- Body of a servo motor: holds the stator, joins two end shields and passes about 90 W to them and the air. 10,000 a year.
- Datum: front end, on the motor's axis. The shields' joint faces are 132.5 mm apart.
- Each shield has a 79 g6 spigot, 6 mm long, with an O-ring.
- M3 screws: front at (±39.5, ±25.6) and (±25.6, ±39.5); rear at (±25.6, ±39.5). Clocking pins of 2.5 mm: front (20.5, -39.7), rear (39.5, -25.6).
- Steel stator: 78.1 mm outside, from 34.5 to 60 mm, with a 2.1 mm clocking groove on the +x side. It must stay held to 125 C under 3.61 Nm.
- Epoxy fills the space round it from 17.5 to 77 mm and must not turn or slide.
- Heads and 12 mm washers of four M6 bolts sit beside this part, from its front end backward, on a 100 mm circle at 45 degrees, and need key access from behind.
- Room: 95 mm square. Dust and drips.
- A nameplate, 18 x 70 mm, is glued to the +x side, from 31.5 to 101.5 mm.

The bolts need the same clearance along the whole length, which suits an extrusion in 6063-T6, sawn and bored from both ends. The section is 86 mm square with each corner set back 13.9 mm, so a centred washer clears by 0.26 mm.

The raw bore is 76.5 mm. Boring the stator seat to 78 K7 leaves a shoulder at 34.5 mm that stops the stack. The interference is 0.09 to 0.12 mm; aluminium outgrows steel by 0.09 mm at 125 C, so the loosest fit loses its grip about there, and the pin and epoxy hold the stator. The rear register is 79 mm, so the stator passes through it.

A 2 mm reamed hole at 56 mm takes a pin into the stator's groove. Four shallow flutes in the extruded bore stop the epoxy turning, and a 79.5 mm ring groove stops it sliding. M3 threads are 10 mm deep. The sides also carry V-shaped flutes.

The model, in CadQuery:

```python
"""Housing. Its front end is at z = 0.

HOUSING_END, STACK_Z, STACK_END, STATOR_PIN_Z, POTTING_TO and LOCK_RING count from the motor's mounting face, FLANGE_T in front of that end.
"""

from math import radians, tan
import cadquery as cq

FRAME = 86
FLANGE_T = 8.5
HALF = FRAME / 2
PORT_A, PORT_B = 39.5, 25.6  # the screws' distances from the two middle planes
HOUSING_END, RELIEF, CORNER_R = 141, 29.1, 3  # the relieved corners clear an ISO 7089 M6 washer under each mounting bolt
FLUTE_FROM, FLUTE_AT, FLUTE_TO, FLUTE_DEPTH = 10.5, 16.5, 22, 3.7
HOUSING_L = HOUSING_END - FLANGE_T
PROFILE_BORE, STATOR_D, REGISTER_D = 76.5, 78, 79
SPIGOT_L = 6
DOWEL_D = 2.5
DOWEL_DEPTH = 4
FRONT_DOWEL, REAR_DOWEL = (20.5, -39.7), (PORT_A, -PORT_B)
FRONT_SCREWS = [(i * a, j * b) for a, b in ((PORT_A, PORT_B), (PORT_B, PORT_A)) for i, j in ((1, 1), (-1, 1), (-1, -1), (1, -1))]
REAR_SCREWS = FRONT_SCREWS[4:]
PORT_THREAD = 10
LOCK_FLUTE_AT, LOCK_FLUTE_D, LOCK_RING = 36.9, 4, (79.5, 72, 75)  # four flutes and a ring groove (diameter, from, to) that the potting keys into
SHEETS = 51
SHEET_T = 0.5
STACK_Z = 43
STACK_L = SHEETS * SHEET_T
STACK_END = STACK_Z + STACK_L
STATOR_PIN_D = 2
STATOR_PIN_L = 5
STATOR_PIN_Z = STACK_END - 4
POTTING_TO = 85.5
TAP_DRILL = {2: 1.6, 3: 2.5, 4: 3.3, 5: 4.2}


def revolved(corners):
    """Half a section through the z axis, from corners (radius, z), turned about that axis."""
    return cq.Workplane("XZ").polyline(corners).close().revolve(360, (0, 0), (0, 1))


def both_sides(right):
    """Corners of the right half, and their mirror images."""
    return right + [(-x, y) for x, y in reversed(right)]


def all_quarters(quarter):
    return both_sides([(x, -y) for x, y in reversed(quarter)] + quarter)


def blind_hole(d, depth, thread=0, length=0):
    """What a drill, and a tap after it, take out from z = 0 toward +z."""
    mouth = [(thread / 2, 0), (thread / 2, length), (d / 2, length)] if thread else [(d / 2, 0)]
    return revolved([(0, 0), *mouth, (d / 2, depth), (0, depth + d / 2 * tan(radians(20)))])


def tapped_hole(thread, length, extra=2):
    return blind_hole(TAP_DRILL[thread], length + extra, thread, length)


def facing_front(tool, z):
    return tool.rotate((0, 0, 0), (1, 0, 0), 180).translate((0, 0, z))


def housing_corners():
    flute = [(HALF, FLUTE_FROM), (HALF - FLUTE_DEPTH, FLUTE_AT), (HALF, FLUTE_TO)]
    lobe = [(HALF, RELIEF), (RELIEF, RELIEF), (RELIEF, HALF)]
    return all_quarters(flute + lobe)


def housing_bore():
    """Corners (radius, z) of the bore: front register, shoulder, stator seat, rear register."""
    r, seat, seat_end = REGISTER_D / 2, STACK_Z - FLANGE_T, POTTING_TO + 2 - FLANGE_T
    front = [(r + 0.4, 0), (r, 1), (r, SPIGOT_L + 1), (PROFILE_BORE / 2, SPIGOT_L + 1)]
    rear = [(PROFILE_BORE / 2, seat), (STATOR_D / 2, seat), (STATOR_D / 2, seat_end), (r, seat_end + 2), (r, HOUSING_L - 1), (r + 0.4, HOUSING_L)]
    return front + rear


def lock_ring(start):
    """The ring groove, for a piece that starts at z = start."""
    d, z0, z1 = LOCK_RING
    return revolved([(PROFILE_BORE / 2, z0 - start), (d / 2, z0 - start), (d / 2, z1 - start), (PROFILE_BORE / 2, z1 - start)])


housing = (
    cq.Workplane("XY")
    .polyline(housing_corners())
    .close()
    .extrude(HOUSING_L)
    .edges("|Z")
    .filter(lambda e: abs(e.Center().y) < RELIEF - 1)  # the flutes
    .fillet(1)
    .edges("|Z")
    .filter(lambda e: abs(e.Center().y) > RELIEF - 1)  # the lobes
    .fillet(CORNER_R)
)

lock_flutes = (
    cq.Workplane("XY")
    .polarArray(LOCK_FLUTE_AT, 0, 360, 4)
    .circle(LOCK_FLUTE_D / 2)
    .extrude(HOUSING_L)
)
housing = (
    housing.cut(revolved([(0, 0), *housing_bore(), (0, HOUSING_L)]))
    .cut(lock_flutes)
    .cut(lock_ring(FLANGE_T))
)

screw_hole = tapped_hole(3, PORT_THREAD)
for x, y in FRONT_SCREWS:
    housing = housing.cut(screw_hole.translate((x, y, 0)))
for x, y in REAR_SCREWS:
    housing = housing.cut(facing_front(screw_hole, HOUSING_L).translate((x, y, 0)))

dowel_hole = blind_hole(DOWEL_D, DOWEL_DEPTH)
housing = housing.cut(dowel_hole.translate((*FRONT_DOWEL, 0)))
housing = housing.cut(facing_front(dowel_hole, HOUSING_L).translate((*REAR_DOWEL, 0)))

# reamed hole for the stator's pin, under the nameplate
pin_hole = (
    cq.Workplane("YZ", origin=(HALF, 0, STATOR_PIN_Z - FLANGE_T))
    .circle(STATOR_PIN_D / 2)
    .extrude(-STATOR_PIN_L)
)
housing = housing.cut(pin_hole)

result = housing
```
